In a spring-applied brake a friction disc is squeezed between a moving armature and this fixed plate. The plate's friction face is the datum; angles are from the lead side of the motor.

- The disc rubs on a ring from 35 to 41.2 mm diameter, pressed with 237 N. The plate takes half the torque, up to 1.8 Nm.
- A splined hub of 23.7 mm diameter turns through the middle.
- Three spacers, 4.5 mm outside, carry the plate on its friction side, at radius 23.2 mm and 68°, 180° and 292°. M2.5 screws pass through plate and spacers.
- It slides into a 52.8 mm bore that has four ridges of R2.25, centred at radius 25.5 mm, at 45° and every 90°.
- Leads run beyond radius 23 mm, within ±17°.
- Free depth for plate and screw heads: 8 mm.
- The brake's air gap is only 0.12 mm, so flatness counts.
- 10,000 a year.

A flat plate with a notched rim is a blanking job, and DC01 blanks cleanly. Both faces are then ground, since any bow would tilt the disc and eat into a 0.12 mm gap.

The thickness is 2.3 mm. On the lead side the spacers are 136° apart and the rubbing ring overhangs their line by up to 12 mm; the flexing there is to be tested. Torque adds little: 1,800/(3 × 23.2) = 26 N at each screw.

The 33 mm bore ends 1 mm inside the rubbing ring, so the whole ring is backed and the hub has ample room. Outside, the plate is 51.4 mm across, with R2.75 notches that clear the ridges by 0.5 mm and a 50° cut to radius 22.75 mm for the leads.

The three 2.7 mm screw holes leave 1.15 mm to the rim, half the plate's thickness. Punched there, the edge would bulge, so they are drilled.

The part in FreeCAD (millimetres):

```python
"""Counterplate."""

import math

import FreeCAD as App
import Part
from FreeCAD import Vector


def polar(radius, angle):
    return Vector(radius * math.cos(math.radians(angle)), radius * math.sin(math.radians(angle)), 0)


CLEARANCE = {2.5: 2.7, 3: 3.4}
LOBE_CIRCLE_R, LOBE_R = 25.5, 2.25              # the four ridges in the bore
LOBE_ANGLES = (45, 135, 225, 315)
BRAKE_D = 51.4
LOBE_PLAY, LEADWAY_R, LEADWAY_ARC = 0.5, 22.75, 50      # play round the ridges, and an open way for the leads
BRAKE_SCREW_R = 23.2
BRAKE_ANGLES = (68, 180, 292)
BRAKE_SCREWS = [polar(BRAKE_SCREW_R, a) for a in BRAKE_ANGLES]
PLATE_T = 2.3
PLATE_BORE_D = 33
CORNER_R = 1


def arc(radius, start, end):
    """An arc about the origin, between two angles."""
    return Part.Arc(polar(radius, start), polar(radius, (start + end) / 2), polar(radius, end)).toShape()


def corner(centre, start, end):
    """A corner's rounding, between its two tangent points."""
    outward = (start + end) * 0.5 - centre
    outward.normalize()
    return Part.Arc(start, centre + outward * CORNER_R, end).toShape()


def brake_outline():
    """The plate's rim, with notches for the bore's ridges and the cut for the leads."""
    rim_r = BRAKE_D / 2
    notch_r = LOBE_R + LOBE_PLAY
    side = LEADWAY_ARC / 2

    # corners of the cut for the leads: centres of the roundings and their tangent points on the sides
    inner_r, outer_r = LEADWAY_R + CORNER_R, rim_r - CORNER_R
    inner_angle = side - math.degrees(math.asin(CORNER_R / inner_r))
    outer_angle = side + math.degrees(math.asin(CORNER_R / outer_r))
    side_start = math.sqrt(inner_r**2 - CORNER_R**2)
    side_end = math.sqrt(outer_r**2 - CORNER_R**2)

    # angle from a notch's middle to the roundings at its mouth
    mouth = math.degrees(math.acos(
        (outer_r**2 + LOBE_CIRCLE_R**2 - (notch_r + CORNER_R)**2) / (2 * outer_r * LOBE_CIRCLE_R)))

    edges = [
        arc(LEADWAY_R, -inner_angle, inner_angle),
        corner(polar(inner_r, inner_angle), polar(LEADWAY_R, inner_angle), polar(side_start, side)),
        Part.LineSegment(polar(side_start, side), polar(side_end, side)).toShape(),
        corner(polar(outer_r, outer_angle), polar(side_end, side), polar(rim_r, outer_angle)),
    ]
    rim_start = outer_angle
    for angle in LOBE_ANGLES:
        lobe = polar(LOBE_CIRCLE_R, angle)
        before, after = polar(outer_r, angle - mouth), polar(outer_r, angle + mouth)
        notch_start = lobe + (before - lobe) * (notch_r / (notch_r + CORNER_R))
        notch_end = lobe + (after - lobe) * (notch_r / (notch_r + CORNER_R))
        edges += [
            arc(rim_r, rim_start, angle - mouth),
            corner(before, polar(rim_r, angle - mouth), notch_start),
            Part.Arc(notch_start, polar(LOBE_CIRCLE_R - notch_r, angle), notch_end).toShape(),
            corner(after, notch_end, polar(rim_r, angle + mouth)),
        ]
        rim_start = angle + mouth
    edges += [
        arc(rim_r, rim_start, 360 - outer_angle),
        corner(polar(outer_r, -outer_angle), polar(rim_r, -outer_angle), polar(side_end, -side)),
        Part.LineSegment(polar(side_end, -side), polar(side_start, -side)).toShape(),
        corner(polar(inner_r, -inner_angle), polar(side_start, -side), polar(LEADWAY_R, -inner_angle)),
    ]
    return Part.Face(Part.Wire(edges))


plate = brake_outline().extrude(Vector(0, 0, PLATE_T))
plate = plate.cut(Part.makeCylinder(PLATE_BORE_D / 2, PLATE_T + 2, Vector(0, 0, -1)))
for screw in BRAKE_SCREWS:
    plate = plate.cut(Part.makeCylinder(CLEARANCE[2.5] / 2, PLATE_T + 2, screw + Vector(0, 0, -1)))

result = plate
Part.show(result)
```
